Behind this cover, on the right side of a shop robot's base, lies the battery, 176 mm wide, which is pulled out sideways once the cover and the battery's door behind it are off. Heights are from the floor, and other sizes from the middle of the robot. The front and rear covers end 96 mm to either side of the axle. Their outer faces are 281 mm out and 272 mm high, with a 12 mm radius along the top and a 25 mm curl that starts 51 mm up and ends near 38 mm; this cover must continue their line. The door holds it with M5 threads 60 mm either side of the axle, 150 and 225 mm high, in a face 278 mm out. On top, the body's neck begins 209 mm out. Trolleys and shoes will knock it, but it carries no load. One per robot, 150 a year.

The shape curves in one direction only, so it needs no mould. I rout it from 3 mm ABS sheet, since a laser melts the edges of ABS and gives off hydrogen cyanide, and bend it hot over a form. Sheet of even thickness also fits exactly between the door's face at 278 mm and the outer line at 281 mm.

The width is 190 mm, which leaves 1 mm to each neighbour and more than the battery's 176 mm when the cover is off. Along the top the sheet turns in with a 12 mm outer radius, and stops 4 mm short of the neck, so the cover comes straight off sideways. At the bottom it follows the neighbours' 25 mm curl through 30°, down to 38 mm. The curl also stiffens the free edge where shoes strike.

Four 6.6 mm holes take the M5 screws with room to even out the gaps.

The model, in build123d:

```python
"""Base side cover."""

import math
from build123d import *

WALL = 3
BASE_HALF_W, BASE_Z0, BASE_Z1 = 281, 38, 272
BASE_TOP_R = 12
BASE_BOTTOM_R = 25
CURL_Z = BASE_Z0 + 13                           # below this the skirt curls in to its open underside
NECK_X0 = -209
MAST_HALF_L = 95
THIN = 1.9
THICK = 3.04
BEND_R = {THIN: 2.5, THICK: 3.5}
COVER_HOLE = {4: 5.5, 5: 6.6}                   # wide, so that the gaps between covers can be set
X = Vector(1, 0, 0)
Z = Vector(0, 0, 1)
BOTH = (-1, 1)
DOWN = (Align.CENTER, Align.CENTER, Align.MAX)


def sin(degrees):
    return math.sin(math.radians(degrees))


def cos(degrees):
    return math.cos(math.radians(degrees))


def face(at, way):
    """A plane that looks along way; on a wall its y points up."""
    way = Vector(way).normalized()
    return Plane(origin=at, x_dir=X if abs(way.Z) > 0.9 else Z.cross(way), z_dir=way)


def seat(at, way=Z):
    """Where a screw's head bears, its shank pointing against way."""
    return face(at, way).location


def sunk(seats, depth):
    return [s * Pos(0, 0, -depth) for s in seats]


SIDE_SCREW_Y, SIDE_SCREW_Z = 60, (150, 225)
BASE_SIDE_SCREWS = [seat((-BASE_HALF_W, sy * SIDE_SCREW_Y, z), -X) for sy in BOTH for z in SIDE_SCREW_Z]


def holes(seats, d, depth=12):
    """Holes through the work, from a little over each seat."""
    with Locations(*sunk(seats, -0.5)):
        Cylinder(d / 2, depth + 0.5, align=DOWN, mode=Mode.SUBTRACT)


def fold(plane, points, t, width, r=None):
    """A folded strip, width across the plane. One face runs through the points, with the sheet on their left."""
    r, near = r or BEND_R[t], [Vector(*p) for p in points]
    ways = [(b - a).normalized() for a, b in zip(near, near[1:])]
    lefts = [Z.cross(w) for w in (ways[0], *ways, ways[-1])]
    far = [p + (a + b) * (t / (1 + a.dot(b))) for p, a, b in zip(near, lefts, lefts[1:])]
    with BuildSketch() as section:
        Polygon(*[(p.X, p.Y) for p in near + far[::-1]], align=None)
        for k in range(1, len(ways)):
            inside, outside = (far[k], near[k]) if ways[k - 1].cross(ways[k]).Z > 0 else (near[k], far[k])
            for corner, radius in ((inside, r), (outside, r + t)):
                fillet(section.vertices().sort_by_distance(corner)[0], radius)
    extrude(plane * section.sketch, amount=width / 2, both=True)


with BuildPart() as part:
    fold(Plane.XZ, [(NECK_X0 - 4, BASE_Z1), (-BASE_HALF_W, BASE_Z1), (-BASE_HALF_W, CURL_Z)], WALL, 2 * MAST_HALF_L, BASE_TOP_R - WALL)
    with BuildSketch(Plane.XZ):
        with Locations((BASE_BOTTOM_R - BASE_HALF_W, CURL_Z)):
            Circle(BASE_BOTTOM_R)
            Circle(BASE_BOTTOM_R - WALL, mode=Mode.SUBTRACT)
            Polygon((0, 0), (-60, 0), (-60 * cos(30), -60 * sin(30)), align=None, mode=Mode.INTERSECT)
    extrude(amount=MAST_HALF_L, both=True)
    holes(BASE_SIDE_SCREWS, COVER_HOLE[5], 5)

result = part.part
```
